Join a robot's steel bumper to its frame so that a bent bumper can be changed with a hex key. There are two per robot, 100 a year.

Lengths run outward from the inner end of two frame plates, the end toward the middle of the robot. Their outer faces are 162 mm apart, and each has M8 threads at 46 and 80 mm, 232 mm above the ground. The plates' top edges are at 253 mm. An upright, 60 mm wide, stands between them and ends at 12 mm. The bumper's inner face is at 110 mm. It has windows up to 237 mm high, with a solid web from 73 to 97 mm off the centre line. Edge trim stands slightly proud of that face near its upper corners.

The bumper may be pushed with 757 N at its lower edge, 63 mm below the threads. Mud and rain.

The bracket is a channel, open below, that drops over the two frame plates. It is folded from 2.5 mm S235, which welds to the bumper.

Its legs stand 163 mm apart inside, 0.5 mm clear of each plate, and meet the bumper on the solid webs between the windows. With 0.1 mm a side the bracket wouldn't go on: paint on leg and plate, about 0.07 mm each, takes 0.14 mm a side, and the plates' distance is only as true as their welding. The 0.5 mm leaves 0.36 mm a side for that; the screws then pull the legs in. The top lies at 260 mm, above the plates, and is notched round the upright with 1 mm to spare. The front edge is cut back by 5 mm at the corners for the trim.

A low push gives 757 N x 63 mm = 48 N m. Two pairs of screws, 34 mm apart, take it with 700 N each, or 35 MPa in the sheet. All four screws go in from the sides through 9 mm holes, so the bumper comes off with its bracket.

CAD program (build123d, mm):

```python
"""Bumper bracket, the way up that it is fitted: x runs outward from the inner end of the frame plates, and z = 0 is the underside of its top, 257.5 mm above the ground."""

import math
from build123d import *

HORN_PLAY = 0.5  # on each side, for two coats of paint and the welding of the plates
FRAME_X = 458
POST_W = 60
BEAM_L, BEAM_Z = 146, 232
HORN_X = 446
HORN_T = 8
HORN_SCREWS = (46, 80)
BUMPER_X = 561
BUMPER_T = 5
BRACKET_Z, BRACKET_H, BRACKET_T, BRACKET_STEP = 260, 48, 2.5, 21
BRACKET_HALF = BEAM_L / 2 + HORN_T + HORN_PLAY + BRACKET_T  # its legs pass over the frame plates, here called horns, and the screws pull them in
CLEAR = {3: 3.4, 4: 4.5, 5: 5.5, 6: 6.6, 8: 9}
EDGE_BREAK = 0.3  # for edges that bare picks; this bracket has none


def outline(corners):
    """A face from corners (x, y) or (x, y, radius)."""
    points, stops = [Vector(c[0], c[1]) for c in corners], []
    for k, corner in enumerate(corners):
        here = points[k]
        if len(corner) == 2:
            stops.append((here,))
            continue
        back, on = (points[k - 1] - here).normalized(), (points[(k + 1) % len(points)] - here).normalized()
        half = math.acos(back.dot(on)) / 2
        leg, bulge = corner[2] / math.tan(half), corner[2] / math.sin(half) - corner[2]
        stops.append((here + back * leg, here + (back + on).normalized() * bulge, here + on * leg))
    edges = []
    for stop, following in zip(stops, stops[1:] + stops[:1]):
        if len(stop) == 3:
            edges.append(Edge.make_three_point_arc(*stop))
        if (following[0] - stop[-1]).length > 1e-6:
            edges.append(Edge.make_line(stop[-1], following[0]))
    face = Face(Wire(edges))
    return face if face.normal_at().Z > 0 else -face


def across_y(corners):
    return [*corners, *[(c[0], -c[1], *c[2:]) for c in reversed(corners)]]


def k_factor(radius, thickness):
    return 0.38 if radius <= thickness else 0.43


def allowance(angle, radius, thickness):
    return math.radians(abs(angle)) * (radius + k_factor(radius, thickness) * thickness)


def folded(flat, thickness, bends):
    """A flat solid after its bends (x, y, heading of the flange, angle, inner radius), the outermost first."""
    flat = flat.solid()
    for x, y, heading, angle, radius in bends:
        way, zone = Vector(1, 0, 0).rotate(Axis.Z, heading), allowance(angle, radius, thickness)
        start = Vector(x, y) - way * zone / 2
        hinge = Axis(start + Vector(0, 0, thickness + radius if angle > 0 else -radius), way.cross(Vector(0, 0, math.copysign(1, angle))))
        root = flat.split(Plane(start, z_dir=way), Keep.BOTTOM)
        flange = flat.split(Plane(start + way * zone, z_dir=way), Keep.TOP)
        roots = [s for s in ShapeList(root if isinstance(root, list) else [root]).solids()]
        flanges = [s.translate(-way * zone) for s in ShapeList(flange if isinstance(flange, list) else [flange]).solids()]
        ends = [[f for s in side for f in s.faces() if all(abs((Vector(v) - start).dot(way)) < 1e-4 for v in f.vertices())] for side in (roots, flanges)]
        knees = []
        for face in ends[0]:
            mate = min(ends[1], key=lambda f: (f.center() - face.center()).length)
            if (mate.center() - face.center()).length < 1e-4 and abs(mate.area - face.area) < 1e-4:
                knees.append(Solid.revolve(face, abs(angle), hinge))
            else:
                knees.append(Solid.make_loft([face.outer_wire(), mate.rotate(hinge, abs(angle)).outer_wire()], ruled=True))
        flat = roots[0].fuse(*roots[1:], *knees, *[s.rotate(hinge, abs(angle)) for s in flanges], glue=True).solid()
    return flat


BRACKET_FLAT = BRACKET_HALF - 2 * BRACKET_T  # where the bends begin
BRACKET_BENDS = [(60, s * (BRACKET_FLAT + allowance(90, BRACKET_T, BRACKET_T) / 2), s * 90, -90, BRACKET_T) for s in (1, -1)]


def bumper_bracket_flat():
    length, post = BUMPER_X - BUMPER_T - HORN_X, FRAME_X - HORN_X + 1
    side = BRACKET_FLAT + allowance(90, BRACKET_T, BRACKET_T) - 2 * BRACKET_T  # plus the depth below the top
    with BuildSketch() as flat:
        add(outline(across_y([(post, POST_W / 2 + 1, 2), (0, POST_W / 2 + 1, 2), (0, BRACKET_FLAT - 2, 2), (BRACKET_STEP, BRACKET_FLAT - 2, 1.5), (BRACKET_STEP, side + BRACKET_H, 3),
                              (length, side + BRACKET_H), (length, side + 16), (length - 5, side + 16, 2), (length - 5, 66, 2), (length, 66)])))  # relieved for the trim
        with Locations(*[(x, s * (side + BRACKET_Z - BEAM_Z)) for x in HORN_SCREWS for s in (1, -1)]):
            Circle(CLEAR[8] / 2, mode=Mode.SUBTRACT)
    return flat.sketch


flat = bumper_bracket_flat()
thickness = BRACKET_T
bends = BRACKET_BENDS
bare = None

with BuildPart() as blank:
    extrude(flat, amount=thickness, dir=(0, 0, 1))
    if bare:
        chamfer([edge for face in blank.faces().filter_by(Plane.XY) for wire in bare(face) for edge in wire.edges()], EDGE_BREAK)

result = Part([folded(blank.part, thickness, bends)]) if bends else blank.part
```
